Background: a size 17 stepper drives a toothed belt along the side wall of a fraction collector. The motor needs a mount that also sets the belt's tension.

Axes: y back from the collector's front, z up from the bench, x outward from the motor's mounting face.

- Motor: 42.3 mm square, 22 mm pilot 2 mm high, four M3 threads on a 31 mm square. Shaft axis at y 480, z 184.1. The pulley runs at x 18.
- Four posts with M4 threads come from the side wall and end at x 3, at y 464 and 496, z 110 and 150.
- The shaft must be adjustable along y by at least 5 mm in all.
- Belt load on the shaft: about 95 N along y.
- A lid encloses the space: y 448 to 518, up to z 213.
- Hidden in use. 200 a year.

Motor face and post ends are parallel and 3 mm apart, so a flat 3 mm plate fills the gap exactly. It is laser cut from 5052-H32 and left bare, since nobody sees it.

The plate is 52 mm wide and 106 mm high, from z 101 to z 207, which keeps it at least 6 mm inside the lid, and 3 mm at the end of its adjustment. The upper half has a 22.3 mm hole for the motor's pilot and four 3.4 mm holes. The pilot centres the motor, so its screws only clamp.

The lower half has four slots, 10.5 × 4.5 mm, lying along the belt. With M4 screws they give 6 mm of shift. The whole plate moves with the motor, so the shaft stays square to the belt while it is tensioned.

Belt pull acts along the slots and is held by friction alone. Four M4 screws at about 2 kN, with a friction of 0.15, hold 300 N each. The 95 N pull 54 mm above their middle, which loads the worst screw with about 70 N.

CAD program (CadQuery, mm):

```python
"""Stepper bracket. y and z are the brief's; x counts from the collector's middle, so the motor's face lies at x 120."""

import cadquery as cq

SIDES = (-1, 1)
CLEAR = {3: 3.4, 4: 4.5, 5: 5.5, 6: 6.6}
SLIDER_LOW = 191
INDEX_PULLEY_OD = 12.22
INDEX_BELT_Y = (30, 480)
INDEX_BELT_T = 0.8
INDEX_BELT_Z = SLIDER_LOW - INDEX_BELT_T - INDEX_PULLEY_OD / 2
STEPPER_X = 120
STEPPER_HOLES = 31
STEPPER_POSTS, STEPPER_SLOT = [(INDEX_BELT_Y[1] + s * 16, z) for s in SIDES for z in (110, 150)], 6  # y, z of the posts; the slots' shift, which tensions the belt
CARRIAGE_T = 3

t, y = CARRIAGE_T, INDEX_BELT_Y[1]
low, top = STEPPER_POSTS[0][1] - 9, INDEX_BELT_Z + 23
face = cq.Workplane("YZ", origin=(STEPPER_X, 0, 0))
motor = cq.Workplane("YZ", origin=(STEPPER_X, y, INDEX_BELT_Z))

result = (
    cq.Workplane("YZ", origin=(STEPPER_X, y, (top + low) / 2))
    .rect(52, top - low)
    .extrude(t)
    .edges("|X")
    .fillet(3)
    .cut(motor.circle(22.3 / 2).extrude(t))
    .cut(motor.rarray(STEPPER_HOLES, STEPPER_HOLES, 2, 2).circle(CLEAR[3] / 2).extrude(t))
    .cut(face.pushPoints(STEPPER_POSTS).slot2D(CLEAR[4] + STEPPER_SLOT, CLEAR[4]).extrude(t))
)
```
